A belt tensioner's arm swings 61.5° on this fixed post, which also passes the force of an M8 bolt, 12.5 kN, to the engine; heights run from the bolt head's face. A 30 mm plastic washer lies on it at 2.5 mm, the arm's plain bush of 20 mm bore runs from 4.6 to 19.6 mm with belt peaks of 1,500 N at 10.5 mm, and a plastic ring of 20.2 mm bore sits at 25 mm. At 29.4 mm comes a 1.8 mm steel plate that must stay on for good without turning, its D hole (radius 7.6 mm, centre 1.7 mm off at 242°, flat 5.8 mm beyond) countersunk 1.2 mm deep at 45°, with the engine's face right behind it; 300,000 a year are needed, for dust and 120 °C.

The post needs a hard, smooth journal and an end soft enough to spread. Low-carbon C10C gives both: it is cold headed, case hardened on the journal and ground, while the spigot stays soft.

The journal is 19.96 mm, 0.04 mm under the bush's bore. A peak presses the bush with 1,500 / (20 × 15) = 5 MPa. At the plate the same peak bends the journal with 1,500 × 18.9 mm = 28 Nm, which is 37 MPa in the hollow section.

A 30 mm flange, 2.5 mm thick, backs the washer and takes the bolt head. At the other end a shoulder bears on the plate, and the D spigot keeps the two from turning. Its rim is staked 0.6 mm outward into the countersink and ends flush, so the engine's face stays clear. The bore is 8.2 mm, and its mouth opens to 9.4 mm for the fillet under the bolt's head.

CAD program (FreeCAD, mm):

```python
"""Pivot shaft. As staked, its end flush with the plate's far face, at dome_top."""

import math

import FreeCAD as App
import Part
from FreeCAD import Vector

dome_top = 31.2
eccentric_a = 242
bolt_d = 8.2  # clearance for the engine's M8 bolt
pivot_d, collar_d, collar_t, pivot_play = 20, 30, 2.5, 0.04  # journal f7 for the bush
collar_edge, collar_root, journal_lead = 0.5, 0.4, 0.3
spigot_r, spigot_flat, spigot_off, spigot_sunk, funnel_d, bolt_chamfer = 7.6, 5.8, 1.7, 0.6, 10.6, 0.6
sheet = 1.8
countersink = 1.2
dome_z = dome_top - sheet
up = Vector(0, 0, 1)


def polar(r, a):
    """The point r along the ray at a degrees."""
    return r * math.cos(math.radians(a)), r * math.sin(math.radians(a))


spigot_at = polar(spigot_off, eccentric_a)
spigot_place = App.Placement(Vector(*spigot_at, 0), App.Rotation(up, eccentric_a))


def spigot_face(z, grow=0):
    """The D that keys the plate to the shaft, at height z."""
    r, flat = spigot_r + grow, spigot_flat + grow
    half = math.sqrt(r**2 - flat**2)
    a, b = Vector(flat, -half, z), Vector(flat, half, z)
    wire = Part.Wire([Part.makeLine(a, b), Part.Arc(b, Vector(-r, 0, z), a).toShape()])
    wire.Placement = spigot_place
    return wire


def flare(height):
    """The plate's 45 degree countersink from its bottom up to this height; the staked spigot fills the lower half of its depth."""
    z = dome_top - countersink
    return Part.makeLoft([spigot_face(z), spigot_face(z + height, height)], True)


def line(x1, z1, x2, z2):
    """A straight edge of a profile in the XZ plane."""
    return Part.makeLine(Vector(x1, 0, z1), Vector(x2, 0, z2))


def arc(x, z, r, start, end):
    """An arc of a profile in the XZ plane, about (x, z), between two angles."""
    points = [polar(r, a) for a in (start, (start + end) / 2, end)]
    return Part.Arc(*[Vector(x + dx, 0, z + dz) for dx, dz in points]).toShape()


hole = bolt_d / 2
r = (pivot_d - pivot_play) / 2
collar_r = collar_d / 2

profile = Part.Wire(
    [
        line(0, 0, collar_r - collar_edge, 0),
        arc(collar_r - collar_edge, collar_edge, collar_edge, -90, 0),
        line(collar_r, collar_edge, collar_r, collar_t - collar_edge),
        arc(collar_r - collar_edge, collar_t - collar_edge, collar_edge, 0, 90),
        line(collar_r - collar_edge, collar_t, r + collar_root, collar_t),
        arc(r + collar_root, collar_t + collar_root, collar_root, -90, -180),
        line(r, collar_t + collar_root, r, dome_z - journal_lead),
        line(r, dome_z - journal_lead, r - journal_lead, dome_z),
        line(r - journal_lead, dome_z, 0, dome_z),
        line(0, dome_z, 0, 0),
    ]
)
shaft = Part.Face(profile).revolve(Vector(0, 0, 0), up, 360)

spigot = Part.Face(spigot_face(dome_z)).extrude(Vector(0, 0, dome_top - countersink - dome_z))

# the head narrows at 45 degrees, on its round and on its flat
head_z = dome_top - spigot_sunk
grow = spigot_sunk / 2
cone = Part.makeCone(spigot_r + grow, spigot_r - grow, spigot_sunk, Vector(0, 0, head_z))
side = Part.makePolygon(
    [
        Vector(-collar_d, -collar_d, head_z),
        Vector(spigot_flat + grow, -collar_d, head_z),
        Vector(spigot_flat - grow, -collar_d, dome_top),
        Vector(-collar_d, -collar_d, dome_top),
        Vector(-collar_d, -collar_d, head_z),
    ]
)
head = cone.common(Part.Face(side).extrude(Vector(0, 2 * collar_d, 0)))
head.Placement = spigot_place

shaft = shaft.fuse(spigot).fuse(flare(countersink - spigot_sunk)).fuse(head)

bore_profile = Part.makePolygon(
    [
        Vector(0, 0, 0),
        Vector(hole + bolt_chamfer, 0, 0),
        Vector(hole, 0, bolt_chamfer),
        Vector(hole, 0, dome_top - spigot_sunk),
        Vector(funnel_d / 2, 0, dome_top),
        Vector(0, 0, dome_top),
        Vector(0, 0, 0),
    ]
)
bore = Part.Face(bore_profile).revolve(Vector(0, 0, 0), up, 360)

result = shaft.cut(bore)
Part.show(result)
```
